A bend of a fire monitor plugs into a rotating aluminium ring, and six radial screws, 60° apart, hold it there. Please design the screw. Measured from the ring's axis, the ring runs from radius 45 to 61 mm and is 14 mm wide. The bend's stub fills the ring's bore at radius 44.95 and has cast aluminium down to radius 33.5, with water behind it, so no hole may break through.

Water at 16 bar tries to push the stub out, and the worst screw carries 2.55 kN in shear where ring and stub meet. The joint must not rock, since the nozzle hangs on it. Ring and stub can be drilled and reamed together as a pair. Nothing may stand out beyond radius 61, because a hand or cable can catch there. It is wet outdoors, and the joint is opened for service. We need 1,800 a year.

A plain set screw would bear on its thread crests and let the joint rock. So this is a fitted pin with a threaded head: a Ø8.97 shank, 13 mm long, for a 9 mm reamed hole, and 8 mm of M10 × 1 above it. The shank crosses the joint, so the thread sees no shear.

At 2.55 kN the shank shears at 2,550 / 63 = 40 MPa. It reaches 5.45 mm into the stub, 5.05 of it full diameter, which gives 56 MPa of bearing in the cast aluminium. The tip stops at radius 39.5, which leaves room for the drill's point before the water.

The whole screw is 21 mm long and ends 0.5 mm below the ring's surface. It has no shoulder to tighten against, so it is turned in to that depth and removable thread locker must keep it from working out. A head no wider than its thread takes a slot, 1.5 wide and 2 deep. I turn it from stainless 303, shank and thread in one chucking so that they run true to each other.

CAD program (FreeCAD, mm):

```python
"""Ring screw. Its tip is at z = 0, 39.5 mm from the ring's axis, and z runs outward."""

import FreeCAD as App
import Part
from FreeCAD import Vector

RING_SCREW_THREAD = 10
RING_SCREW_HEAD = 8
RING_SHANK_D = 9
RING_SHANK_PLAY = 0.03
RING_SCREW_L = 21
RING_SLOT = (1.5, 2)


def half_section(points):
    """A closed outline through (radius, height)."""
    return Part.Face(Part.makePolygon([Vector(r, 0, z) for r, z in [*points, points[0]]]))


RING_SHANK_R, RING_SHANK_L = (RING_SHANK_D - RING_SHANK_PLAY) / 2, RING_SCREW_L - RING_SCREW_HEAD
RING_SCREW_OUTSIDE = [(RING_SHANK_R - 0.4, 0), (RING_SHANK_R, 0.4), (RING_SHANK_R, RING_SHANK_L), (RING_SCREW_THREAD / 2, RING_SHANK_L + 0.5), (RING_SCREW_THREAD / 2, RING_SCREW_L - 0.5), (RING_SCREW_THREAD / 2 - 0.5, RING_SCREW_L)]

screw = half_section([(0, 0), *RING_SCREW_OUTSIDE, (0, RING_SCREW_L)]).revolve(Vector(0, 0, 0), Vector(0, 0, 1), 360)
slot_width, slot_depth = RING_SLOT
slot = Part.makeBox(2 * RING_SCREW_THREAD, slot_width, slot_depth, Vector(-RING_SCREW_THREAD, -slot_width / 2, RING_SCREW_L - slot_depth))

result = screw.cut(slot)
Part.show(result)
```
